This panel is a toy car's cabin roof. When the car stands up as a robot, it also serves as the rear link that keeps the chest level.

Datum: upper hinge axis, panel upright; x from the middle, b behind, d down; mm.

- Upper hinge: 2 mm pin through chest rails with inner faces at x ±16.7.
- Lower hinge, d 105: on a separate bracket, fixed by two 2.2 x 6.5 screws at x ±15, d 80, that meet the roof at b 2.6.
- A flap is cemented on, with 2.5 holes at x ±4.5, d 11.5.
- The head's lever is lifted by a face at b 3, x ±2.6, d 6.1 to 8.
- Beacon: 36 x 9.6, centred at d 44, seat at b 17.6, with 2.4 pegs at x ±13 and a 4.5 x 3.5 socket behind it at x 7.
- Folded, the hood's edge lies 4.2 above the axis.
- Load: about 4 N at the upper hinge, where the drive slips.
- Must look like a car roof with windows.
- 200,000 a year, drops, indoors.

One moulding does both jobs: a curved skin about 1.6 mm thick, stiff enough to be the link, with the joints on its inner side. ABS takes the drops and gives a clean surface. The skin is drawn outward, and a slide from each side forms the hinge holes.

Two lugs, 3.8 mm wide at the pin, run on it in 2.2 mm holes. At 4 N they see 4 / (2 x 3.8 x 2) = 0.26 N/mm². They sit about 0.3 mm inside the rails, which keeps the roof central. The top edge ends 3 mm above the axis, clear of the hood.

Screw posts for the bracket, two pegs for the flap and the lug that lifts the head all grow from the skin, so none is a separate piece.

Windscreen, side and back windows are sunk 0.4 mm. The stepped panels beside the spine go deeper, and the wall follows them to keep its thickness. A raised plinth across them gives the beacon a flat seat, with two peg holes and a window for its socket.

The model, in FreeCAD:

```python
"""Roof. Here y runs back and z up, with the upper hinge axis at y -20, z 156: b is y + 20, and d is 156 - z."""

import FreeCAD as App
import Part
from FreeCAD import Vector
from math import atan2, cos, degrees, hypot, radians, sin, tan

WALL = 1.5
DRAFT = 1
CORE_DRAFT = 0.6
GAP = 0.2
SCREW_L = 6.5
PILOT_D = 1.8
BOSS_D = 4.6
RUN_D = 2.2
LEAD_IN = 0.3
PEG_D = 2.4
GLUE_GAP = 0.1
LINK_L = 105
ROOF_FOOT = (-20, 51)
ROOF_HEAD = (ROOF_FOOT[0], ROOF_FOOT[1] + LINK_L)
LAMP_SOCKET = (4.5, 3.5)  # JST ZH, two ways
STRIP_HOLE_X = 13
STRIP_SOCKET_X = 7
RELIEF = 0.5
BLEND = 1.6
ROOF_ROWS = [
    (164, [(37, -27), (35, -18), (32, -16.4), (20, -15.8), (0, -15.7)]),
    (152, [(40, -27), (38.2, -18), (33.5, -14.8), (20, -13.4), (0, -13.1)]),
    (136, [(41.4, -27), (38.6, -17), (30.5, -9.5), (19, -7), (0, -6.6)]),
    (119, [(41, -27), (37.4, -16), (27.5, -5.8), (18, -3.8), (0, -3.4)]),
    (102, [(39.6, -27), (36, -16), (26.5, -6), (17, -3.9), (0, -3.5)]),
    (83, [(37, -27), (33.6, -17), (25, -9.2), (16, -7.2), (0, -6.8)]),
    (64, [(32, -27), (29, -18.5), (22, -13.6), (14, -12), (0, -11.7)]),
    (44, [(25, -27), (22.5, -19.5), (19.5, -17), (12, -16.4), (0, -16.2)]),
]
ROOF_SIDE = [(-17.9, 159), (-17.8, 147, 3), (-14.5, 141, 4), (-14.4, 130, 6), (-20.3, 122, 6), (-20.6, 100), (-20.3, 76), (-20.3, 62), (-18, 55), (-18, 49), (5, 49), (5, 159)]
ROOF_PLAN = [(0, 150), (9.6, 150), (9.6, 160), (30, 160, 3), (41.5, 145), (46, 100), (46, 45), (0, 45)]
WINDSCREEN = [(0, 147), (29, 146, 3), (24, 128, 3), (0, 127.4)]
SIDE_WINDOW = [(35, 141, 1), (36.3, 118), (34.6, 97, 1), (28.6, 100, 2), (28.4, 121, 3)]
BACK_WINDOW = [(0, 100.6), (1.6, 100.6), (7.6, 92.8), (13.6, 85.4, 2), (12, 80, 2), (0, 80)]
ROOF_STEPS = [(5, 124.6), (19.5, 124.6, 1), (19.5, 87.6), (17, 87.6), (11, 95), (5, 103)]  # sunk on each side of the spine and the back window
ROOF_STEP_SIDE = [(-6.4, 127), (-7.8, 120), (-5.6, 118.8), (-7.8, 106.6), (-5.8, 103.6), (-10.6, 85), (5, 85), (5, 127)]
ROOF_LUG_X, ROOF_LUG_R = (12.5, 16.5), 2.8
BEACON_Z, BEACON, BEACON_Y = 112, (36, 9.6), -2.4
BRACKET_Y = (-18.4, -16.9)
BRACKET_SCREW = (15, 76)
BRACKET_SEAT = 0.5
FLAP_PEG = (4.5, 144.5)
HEAD_TAIL = (2.6, -17, 148)


def spot(way, u, v, level):
    """The point (u, v) of an outline that lies across that way, at a level along it."""
    return Vector(*{"x": (level, u, v), "y": (u, level, v), "z": (u, v, level)}[way])


def unit(v):
    return v * (1 / v.Length)


def polar(centre, radius, angle):
    return centre[0] + radius * cos(radians(angle)), centre[1] + radius * sin(radians(angle))


def bearing(a, b):
    """The direction from a to b, in degrees."""
    return degrees(atan2(b[1] - a[1], b[0] - a[0]))


def other(points):
    """The same corners on the -x side."""
    return [(-p[0], *p[1:]) for p in points]


def whole(half):
    """A symmetric outline, or cloud of corners, from its +x half."""
    straight = [p for p, q in ((half[0], half[1]), (half[-1], half[-2])) if p == (0, q[1])]
    return [p for p in half if p not in straight] + [p for p in other(half)[::-1] if p[0]]


def rect(u0, u1, v0, v1, radius=0):
    return [(u0, v0, radius), (u1, v0, radius), (u1, v1, radius), (u0, v1, radius)]


def turning(points):
    """1 if the outline runs anticlockwise, else -1."""
    return 1 if sum(a[0] * b[1] - a[1] * b[0] for a, b in zip(points, points[1:] + points[:1])) > 1e-9 else -1


def inset(points, by):
    """The outline with its sides moved inward, all by one distance or each by its own."""
    count, sense, moved = len(points), turning(points), []
    by = by if isinstance(by, list) else [by] * count
    for k, corner in enumerate(points):
        (ax, ay), (bx, by_) = (polar((0, 0), sense, bearing(p, q) + 90) for p, q in ((points[k - 1], corner), (corner, points[(k + 1) % count])))
        bend = ax * by_ - ay * bx
        if abs(bend) < 0.3 and ax * bx + ay * by_ > 0:
            reach = (by[k - 1] + by[k]) / 2 / (1 + ax * bx + ay * by_)
            du, dv = (ax + bx) * reach, (ay + by_) * reach
        else:
            du, dv = (by[k - 1] * by_ - by[k] * ay) / bend, (by[k] * ax - by[k - 1] * bx) / bend
        radius = corner[2] if len(corner) > 2 else 0
        moved.append((corner[0] + du, corner[1] + dv, radius and radius - by[k] * (1 if bend * sense > 0 else -1)))
    return moved


def outline(way, points, level):
    """The wire along an outline, with its corners rounded."""
    corners, runs = [spot(way, p[0], p[1], level) for p in points], []
    for k, corner in enumerate(corners):
        back, on = corners[k - 1] - corner, corners[(k + 1) % len(corners)] - corner
        half = back.getAngle(on) / 2
        leg = min((points[k][2] if len(points[k]) > 2 else 0) / tan(half), 0.49 * back.Length, 0.49 * on.Length)
        if leg > 0.01:
            crown = unit(unit(back) + unit(on)) * (leg * (1 - sin(half)) / cos(half))
            runs.append([corner + unit(back) * leg, corner + crown, corner + unit(on) * leg])
        else:
            runs.append([corner])
    edges = []
    for k, run in enumerate(runs):
        if len(run) > 1:
            edges.append(Part.Arc(*run).toShape())
        edges.append(Part.LineSegment(run[-1], runs[(k + 1) % len(runs)][0]).toShape())
    return Part.Wire(edges)


def sides(solid, both):
    return [solid, solid.mirror(Vector(0, 0, 0), Vector(1, 0, 0))] if both else [solid]


def prism(way, points, start, end, draft=DRAFT):
    """An outline drawn out from one level to another, narrowing by its draft."""
    base = outline(way, points, start)
    if not draft:
        return Part.Face(base).extrude(spot(way, 0, 0, end - start))
    top = outline(way, inset(points, abs(end - start) * tan(radians(draft))), end)
    return Part.makeLoft([base, top], True, True)


def rod(way, place, d, start, end, draft=0):
    """A round bar from one level to another, narrowing by its draft."""
    foot, pull, length = spot(way, *place, start), spot(way, 0, 0, end - start), abs(end - start)
    if draft:
        return Part.makeCone(d / 2, d / 2 - length * tan(radians(draft)), length, foot, pull)
    return Part.makeCylinder(d / 2, length, foot, pull)


def core(way, place, d, mouth, end, draft=0, lead_in=LEAD_IN):
    """The room in a round hole, with its lead-in."""
    hole = rod(way, place, d, mouth, end, draft)
    return hole.fuse(rod(way, place, d + 2 * lead_in, mouth, mouth + lead_in * 1.2 * (1 if end > mouth else -1), 45)) if lead_in else hole


def skin(way, rows, wall=0):
    """A body panel lofted through its sections, with blended creases; with a wall, the room under it. A section that ends on the middle is mirrored there."""
    full = [(level, points + other(points)[-2::-1] if points[-1][0] == 0 else points) for level, points in rows]
    wires = []
    for k, (level, points) in enumerate(full):
        (before, p), (after, q) = full[max(k - 1, 0)], full[min(k + 1, len(full) - 1)]
        walls = []
        for i in range(len(points) - 1):
            nu, nv = polar((0, 0), 1, bearing(points[i], points[i + 1]) + 90)
            rise = sum(nu * (q[j][0] - p[j][0]) + nv * (q[j][1] - p[j][1]) for j in (i, i + 1)) / 2
            walls.append(wall * hypot(1, rise / (after - before)))
        moved = inset(points, [*walls, -wall])
        corners = [spot(way, u, v, level) for u, v, _ in moved]
        poles = [corners[0]]
        for a, b, c in zip(corners, corners[1:], corners[2:]):
            back, on = (b + unit(end - b) * min(BLEND, 0.3 * (end - b).Length) for end in (a, c))
            poles += [back, b, on]
        poles.append(corners[-1])
        spans = len(poles) - 3
        curve = Part.BSplineCurve()
        curve.buildFromPolesMultsKnots(poles, [4] + [1] * (spans - 1) + [4], [float(n) for n in range(spans + 1)], False, 3)
        wires.append(Part.Wire([curve.toShape(), Part.LineSegment(corners[-1], corners[0]).toShape()]))
    return Part.makeLoft(wires, True, False, False, 8)


def recess(way, points, start, end, floor, both=False):
    """A shallow panel sunk into a skin, down to the body 'floor'."""
    return sides(prism(way, points, start, end).cut(floor), both)


def sunk(way, plan, side, low, high, draft, wall=0):
    """A deep pocket in a skin, with that plan at its low level and that floor from the side; with a wall, the body round it."""
    return prism(way, inset(plan, -wall), low, high, -draft).common(prism("x", inset(side, -wall), 0, 60, 0))


def steps(wall):
    return sides(sunk("y", ROOF_STEPS, ROOF_STEP_SIDE, -14, 2, 2 * DRAFT, wall), True)


SCREW_DEPTH = SCREW_L - WALL + 0.8  # a pilot hole under a wall

floor, inside = skin("z", ROOF_ROWS, RELIEF - 0.1), skin("z", ROOF_ROWS, WALL + 0.1)
width, depth = BEACON
peg = (STRIP_HOLE_X, BEACON_Z)

roof = skin("z", ROOF_ROWS)
roof = roof.cut(recess("y", whole(WINDSCREEN), 5, -20, floor))
roof = roof.cut(recess("y", whole(BACK_WINDOW), 5, -20, floor))
roof = roof.cut(recess("y", SIDE_WINDOW, 5, -22, floor, both=True))

# Stepped panels, and the rim across them that seats the beacon
seat = rect(-width / 2 - 0.3, width / 2 + 0.3, BEACON_Z - depth / 2 - 0.3, BEACON_Z + depth / 2 + 0.3, 2)
plinth = prism("y", seat, BEACON_Y, -14, -DRAFT)
wells = prism("y", inset(seat, WALL), BEACON_Y + 1, -14).cut(sides(rod("y", peg, BOSS_D + 0.6, 0, -15, -DRAFT), True))
pockets = steps(0)
roof = roof.cut(pockets).fuse(plinth)
roof = roof.cut([pocket.common(wells) for pocket in pockets])

y, z = ROOF_HEAD
lug = prism("x", [(y - ROOF_LUG_R, z + ROOF_LUG_R, ROOF_LUG_R), (y - ROOF_LUG_R, z - ROOF_LUG_R, ROOF_LUG_R), (y + 9, z - 9), (y + 9, z + ROOF_LUG_R + GAP)], 0, 20, 0)
lug = lug.common(prism("y", rect(*ROOF_LUG_X, 140, 165), y + 9, y - 4, CORE_DRAFT))
lugs = sides(lug, True)
posts = sides(rod("y", BRACKET_SCREW, BOSS_D, BRACKET_Y[1] - BRACKET_SEAT, 0, -DRAFT), True)
posts += sides(rod("y", FLAP_PEG, PEG_D, -15.6, -5), True)
half, face, low = HEAD_TAIL
posts.append(prism("y", rect(-half, half, low, low + 3), face, -5, -DRAFT))  # lug that lifts the head
trim = prism("x", rect(-40, 10, 30, 180), -50, 50, 0).cut(prism("x", ROOF_SIDE, -51, 51, 0))
roof = roof.cut([inside.cut(lugs + posts + steps(WALL)), trim.cut(lugs)])
roof = roof.common(prism("y", whole(ROOF_PLAN), -30, 5, CORE_DRAFT))

roof = roof.cut(sides(core("x", ROOF_HEAD, RUN_D, ROOF_LUG_X[1], ROOF_LUG_X[0], lead_in=0), True))
# Holes for self-tapping screws
roof = roof.cut(sides(core("y", BRACKET_SCREW, PILOT_D, BRACKET_Y[1] - BRACKET_SEAT, BRACKET_Y[1] + SCREW_DEPTH, CORE_DRAFT), True))
roof = roof.cut(sides(core("y", peg, PEG_D + GLUE_GAP, BEACON_Y, BEACON_Y - 4.4), True))
socket = rect(STRIP_SOCKET_X - LAMP_SOCKET[0] / 2, STRIP_SOCKET_X + LAMP_SOCKET[0] / 2, BEACON_Z - LAMP_SOCKET[1] / 2, BEACON_Z + LAMP_SOCKET[1] / 2)
roof = roof.cut(prism("y", inset(socket, -GAP), -11, BEACON_Y, -CORE_DRAFT))  # window for the beacon's socket

result = roof.removeSplitter()
Part.show(result)
```
